Behind the tilted screen of our transport robot, the head needs a rear cover that also hides the joint with its mast. 800 a year, indoors, wiped with cleaner. Three flat antennas stick to its inside and must work through it.

Origin on the mast's axis at its top end, y rearward, z up. The mast is 96 × 47 with round sides, and stays upright.

The head's open back is a plane that leans 33 degrees from the vertical, its top toward the rear. Its own origin is at y 20, z 64. In that plane, x across and v up the slope:
- housing edge: 185 × 309, centred at v 13, ends R320, corners R24
- housing's screw bosses for 3.5 tapping screws: (±62, ±121)
- M4 spacers of the inner bracket, which carries the head: (±60, −90) and (±60, 75)

Metal would silence the antennas, so the cover is plastic: moulded ABS with a 3 mm plate. The bracket inside carries the head, and this piece holds the housing to it.

The plate matches the housing's edge and leans with it. From it a sleeve with a 3 mm wall runs down round the mast and ends 34 mm below the mast's top, so the joint stays hidden from every side. It has 0.5 mm of play at its lower end, enough to slip over the mast without scratching it.

Sleeve and plate point in different directions, and a mould can draw along only one. I draw it along the sleeve, which gets 0.6 degrees of draft. The screw holes stand square to the leaning plate and would lock in that mould, so they are drilled afterwards: 4 mm for the housing's screws, 4.5 mm for the M4.

The model, in FreeCAD:

```python
"""Head back.

Drawn in the robot's frame: its origin lies on the floor between the drive wheels, y rearward, z up.
The mast's axis meets its top end at (0, -396, 1070) there.
"""

import math
import FreeCAD as App
import Part
from FreeCAD import Vector

SIDES = (1, -1)  # left, right
CLEAR = {3: 3.4, 4: 4.5, 5: 5.5, 6: 6.6, 8: 9}  # clearance holes
sin, cos, tan = (lambda a, f=f: f(math.radians(a)) for f in (math.sin, math.cos, math.tan))
MAST_W = 96
MAST_D = 47
MAST_Y = -396
HEAD_TILT, HEAD_Y, HEAD_Z = 30, -418, 1161  # the middle of the glass
HEAD_WEDGE = 3
HEAD_DEEP = 50
HEAD_BACK, BACK_SHIFT = (185, 309, 320, 24), 13
HEAD_BOSSES = [(s * 62, t * 121) for s in SIDES for t in SIDES]
BACK_T = 3
NECK_Z, NECK_WALL, NECK_PLAY = 1036, 3, 0.5
HEAD_SPACERS = [(s * 60, y) for s in SIDES for y in (-90, 75)]


def corner_of(width, length, bow, corner):
    """Centre of the corner arc of a bowed outline, and the angle at which it meets the bow."""
    x = width / 2 - corner
    angle = math.degrees(math.asin(x / (bow - corner)))
    return x, length / 2 - bow + (bow - corner) * cos(angle), angle


def outline(width, length, bow, corner):
    """Straight sides, bowed ends and round corners."""
    x, y, angle = corner_of(width, length, bow, corner)
    side, mid, knee = ((x + corner * sin(a), y + corner * cos(a)) for a in (90, 45 + angle / 2, angle))
    edges = []
    for s in SIDES:
        a, b, c, d, e, f = [Vector(s * k * p[0], s * p[1], 0)
                            for k, p in ((1, side), (1, mid), (1, knee), (-1, knee), (-1, mid), (-1, side))]
        edges += [Part.LineSegment(Vector(a.x, -a.y, 0), a).toShape(), Part.Arc(a, b, c).toShape(),
                  Part.Arc(c, Vector(0, s * length / 2, 0), d).toShape(), Part.Arc(d, e, f).toShape()]
    return Part.Wire(edges)


def oval(length, height):
    r, x = height / 2, (length - height) / 2
    return Part.Wire([Part.LineSegment(Vector(-x, -r, 0), Vector(x, -r, 0)).toShape(),
                      Part.Arc(Vector(x, -r, 0), Vector(x + r, 0, 0), Vector(x, r, 0)).toShape(),
                      Part.LineSegment(Vector(x, r, 0), Vector(-x, r, 0)).toShape(),
                      Part.Arc(Vector(-x, r, 0), Vector(-x - r, 0, 0), Vector(-x, -r, 0)).toShape()])


SCREEN = App.Placement(Vector(0, HEAD_Y, HEAD_Z), App.Rotation(Vector(1, 0, 0), 90 - HEAD_TILT))
FACE = App.Placement(Vector(0, 0, HEAD_DEEP), App.Rotation(Vector(1, 0, 0), HEAD_WEDGE))  # the glass, in the head's frame
HEAD = SCREEN * FACE.inverse()


def neck(wall):
    """The sleeve round the mast's top, in the robot's frame; with no wall, its bore."""
    def section(z):
        grow = 2 * (NECK_PLAY + wall + (z - NECK_Z) * tan(0.6))
        return oval(MAST_W + grow, MAST_D + grow).translated(Vector(0, MAST_Y, z))
    return Part.makeLoft([section(NECK_Z - (not wall)), section(NECK_Z + 150)], True, True)


def back_moulding():
    """Drawn upright, as it is moulded."""
    plate = Part.Face(outline(*HEAD_BACK)).extrude(Vector(0, 0, -BACK_T))
    plate = plate.translated(Vector(0, BACK_SHIFT, 0)).transformed(HEAD.toMatrix())
    # the sleeve ends inside the plate, 1 below its front
    behind = Part.makeBox(400, 400, 400, Vector(-200, -200, -401)).transformed(HEAD.toMatrix())
    sleeve = neck(NECK_WALL).common(behind)
    return plate.fuse(sleeve).cut(neck(0)).removeSplitter()


holes = [Part.makeCylinder(2, BACK_T, Vector(x, y, -BACK_T)) for x, y in HEAD_BOSSES]
holes += [Part.makeCylinder(CLEAR[4] / 2, BACK_T, Vector(x, y, -BACK_T)) for x, y in HEAD_SPACERS]

result = back_moulding().cut([hole.transformed(HEAD.toMatrix()) for hole in holes])
Part.show(result)
```
